- Fixed half of the zero mark on a robot's forearm. A fitter lays a flat gauge, 4 mm wide, across this part and the turning collar in front of it to set the axis to zero.
- Collar: Ø148. A 4 mm slot in its rear face runs out to the rim from 66 mm radius.
- Seat: a flat on the forearm, 67 mm from the axis, with two M4 threads 9 mm deep. They lie in line with the slot, 15 and 23.5 mm behind the collar's face.
- A fixed flange leaves room up to 2 mm from that face.
- No load but the gauge; washed down now and then.
- 400 a year.

The gauge has to lie in both slots at once, so this slot's floor must be lower than the collar's rim at 74 mm. A block 9 mm high on the 67 mm seat, with a slot 5 mm deep, puts the floor at 71 mm. The gauge then engages 3 mm of the collar.

The block is 26 by 20 mm, milled from 6061 flat bar and painted. Its front end stops 2 mm from the collar, and the 4 mm slot runs out through that end. The slot is masked before painting: a coat of 0.06 mm on each side would narrow it to 3.88 mm and keep the gauge out.

Two M4 screws sit in 7.5 mm counterbores, 4.5 mm deep, so their heads lie below the top and out of the gauge's way. Their 4.5 mm holes leave a little play: the block can be lined up with the gauge in place and then tightened. An error of 0.1 mm across the slot is 0.08° at the axis. The counterbores are only 1 mm apart, which the light load allows.

The model, in FreeCAD:

```python
"""Zero block. The origin lies on the seat at the front screw, 15 mm behind the collar's face; x runs toward the collar, and z away from the axis."""

import FreeCAD as App
import Part
from FreeCAD import Vector

CLEAR = {3: 3.4, 4: 4.5, 5: 5.5, 6: 6.6, 8: 9, 10: 11, 12: 13.5}
MARK_W = 4  # at an axis' zero its two slots line up and take a flat gauge
POINTER = (26, 20, 9)
POINTER_SCREWS = [(-8.5, 0), (0, 0)]


def rounded(width, height, depth, radius):
    box = Part.makeBox(width, height, depth, Vector(-width / 2, -height / 2, 0))
    corners = [e for e in box.Edges if e.BoundBox.ZLength > depth / 2]
    return box.makeFillet(radius, corners)


def mark(at, length, depth):
    """A zero slot, cut from above and running along x from the middle of its inner end."""
    bottom = at - Vector(0, 0, depth)
    end = Part.makeCylinder(MARK_W / 2, depth, bottom)
    run = Part.makeBox(length, MARK_W, depth, bottom - Vector(0, MARK_W / 2, 0))
    return end.fuse(run).removeSplitter()


POINTER_SUNK = 4.5

block = rounded(*POINTER, 2)
for x, y in POINTER_SCREWS:
    block = block.cut(Part.makeCylinder(7.5 / 2, POINTER_SUNK, Vector(x, y, POINTER[2] - POINTER_SUNK)))
    block = block.cut(Part.makeCylinder(CLEAR[4] / 2, POINTER[2], Vector(x, y, 0)))
block = block.cut(mark(Vector(7, 0, POINTER[2]), 8, 5))

result = block.removeSplitter()
Part.show(result)
```
